Two of these pieces, the second turned half round, enclose the heated capillary of a gas flow sensor and keep it at one even temperature; 8,000 are needed a year. Take the middle of the sole as datum, z up, with the joint at y = 0. The 0.3 mm tube has legs at x = ±9 and a cross limb at z = 16, joined by 2 mm bends. Windings 0.8 mm thick cover the limb to x = ±4.9 and need still air round them. Their tails drop to a board of 14.6 x 6 x 0.4 mm, centred at z = 11, whose five leads leave sideways. Discs 6 mm across and 1.5 mm thick end the legs, flush with the sole. Gas at 64 bar pushes each disc up with 93 N. The steel body below offers M2.5 threads at (−15.6, −3.5) and (15.6, 3.5). Circuit boards begin at z = 26.

Even temperature asks for a thick, conductive shell, and the many shallow pockets suit die-cast zinc. The half-turn symmetry lets one die make both halves: each has one foot, one spigot and one socket.

The wall is 4 mm thick and the block 23.4 mm high. A cavity 0.8 mm deep leaves 0.4 mm of air round the windings. A 0.7 mm groove takes the tube's bends, to be bedded so that both hold the housing's temperature, while the legs hang free in wider slots. The board's seat is 0.2 mm deep in each half, with a window through the wall for its leads.

Pockets have 3° of draft and the outside 1.5°. The sole, the disc pockets and the screw seat are milled after casting. The disc pockets are 6.2 mm across and 1.6 mm deep, which leaves 0.1 mm for epoxy. The foot is 4 mm high under its M2.5 screw, which takes the gas thrust.

CAD program (CadQuery, mm):

```python
"""Sensor half. Two alike close round the tube at y = 0, each with one foot, one spigot and one socket."""

import cadquery as cq

CLEAR = {2.5: 2.9, 3: 3.4}
LEG_X = 9
LIMB_Z = 16
TUBE_R = 2
GROOVE_D = 0.7
END_D = 6
END_T = 1.5
BOND = 0.1  # epoxy round and over each end disc
HALF_L, HALF_H, HALF_T, SOLE_STOCK = 26, 23.4, 4, 0.6
LUG_X, LUG_Y, LUG_H, LUG_END, LUG_T, LUG_SEAT = 15.6, 3.5, 4, 18, 6.5, 13.2
SENSOR_M, CLAMP_X, CLAMP_ZS, SPIGOT_D, SPIGOT_H = 2.5, 4.5, (4.6, 20), 4.4, 1
TAG_L = 14.6
TAG_H = 6
TAG_T = 0.4
TAG_Z = 11


def block(xs, ys, zs):
    return cq.Workplane("XY", origin=(xs[0], ys[0], zs[0])).box(
        xs[1] - xs[0], ys[1] - ys[0], zs[1] - zs[0], centered=False)


machined = True

outline = (
    cq.Sketch()
    .polygon([(-LUG_END, -SOLE_STOCK), (HALF_L / 2, -SOLE_STOCK), (HALF_L / 2, HALF_H), (-HALF_L / 2, HALF_H),
              (-HALF_L / 2, LUG_H + 0.5), (-LUG_END, LUG_H + 0.5), (-LUG_END, -SOLE_STOCK)])
    .vertices("not <Y")
    .fillet(0.5)
)
half = cq.Workplane("XZ").placeSketch(outline).extrude(LUG_T, taper=1.5)

# only the foot keeps the full thickness
half = half.cut(
    cq.Workplane("XY").workplane(offset=-1)
    .polyline([(0.6 - HALF_L / 2, -HALF_T), (0.4 - HALF_L / 2, -LUG_T), (HALF_L, -LUG_T), (HALF_L, -HALF_T)])
    .close()
    .extrude(2 * HALF_H)
)
half = half.cut(
    cq.Workplane("YZ")
    .polyline([(-LUG_T, LUG_H + 0.8), (-HALF_T, LUG_H + 1.1), (-HALF_T, HALF_H), (-LUG_T, HALF_H)])
    .close()
    .extrude(-HALF_L)
)

for x, z, length, height, deep in [
        (0, LIMB_Z, 12, 1.6, 0.8),  # still air round the windings
        (0, TAG_Z, TAG_L + 0.4, TAG_H + 0.4, TAG_T / 2),  # seat of the board
        (0, TAG_Z + 0.2, 12, 5.2, HALF_T),  # window for its leads
        (0, 14.4, 10.8, 2.8, 0.7),  # way for the tails
        *[(s * LEG_X, 7.4, 1.2, 13, 0.6) for s in (-1, 1)]]:  # the legs hang free
    pocket = cq.Sketch().rect(length, height).vertices().fillet(0.4)
    half = half.cut(cq.Workplane("XZ", origin=(x, 0, z)).placeSketch(pocket).extrude(deep, taper=3))

# bedded in this groove, both bends keep the housing's temperature
groove = (
    cq.Workplane("XZ")
    .moveTo(-LEG_X, TAG_Z)
    .lineTo(-LEG_X, LIMB_Z - TUBE_R)
    .tangentArcPoint((-LEG_X + TUBE_R, LIMB_Z), relative=False)
    .lineTo(LEG_X - TUBE_R, LIMB_Z)
    .tangentArcPoint((LEG_X, LIMB_Z - TUBE_R), relative=False)
    .lineTo(LEG_X, TAG_Z)
)
half = half.cut(cq.Workplane("XY", origin=(-LEG_X, 0, TAG_Z)).circle(GROOVE_D / 2).sweep(groove))

spigot = cq.Solid.makeCone(SPIGOT_D / 2 - 0.1, SPIGOT_D / 2, SPIGOT_H,
                           pnt=cq.Vector(CLAMP_X, SPIGOT_H, CLAMP_ZS[0]), dir=cq.Vector(0, -1, 0))
socket = cq.Solid.makeCone(SPIGOT_D / 2 + 0.06, SPIGOT_D / 2 - 0.06, SPIGOT_H + 0.2,
                           pnt=cq.Vector(-CLAMP_X, 0, CLAMP_ZS[0]), dir=cq.Vector(0, -1, 0))
half = half.union(cq.Workplane(obj=spigot)).cut(cq.Workplane(obj=socket))

if machined:
    half = half.cut(block((-HALF_L, HALF_L), (-HALF_L, HALF_L), (-2 * SOLE_STOCK, 0)))
    half = half.cut(
        cq.Workplane("XY")
        .pushPoints([(-LEG_X, 0), (LEG_X, 0)])
        .circle(END_D / 2 + BOND)
        .extrude(END_T + BOND)
    )
    half = half.cut(block((-HALF_L, -LUG_SEAT), (-LUG_T, 0), (LUG_H, HALF_H)))  # flat seat for the screw's head
    for x, d in ((CLAMP_X, SENSOR_M), (-CLAMP_X, CLEAR[SENSOR_M])):
        half = half.cut(
            cq.Workplane("XZ")
            .pushPoints([(x, z) for z in CLAMP_ZS])
            .circle(d / 2)
            .extrude(HALF_L, both=True)
        )
    half = half.cut(
        cq.Workplane("XY")
        .center(-LUG_X, -LUG_Y)
        .circle(CLEAR[SENSOR_M] / 2)
        .extrude(HALF_H, both=True)
    )

result = half
```
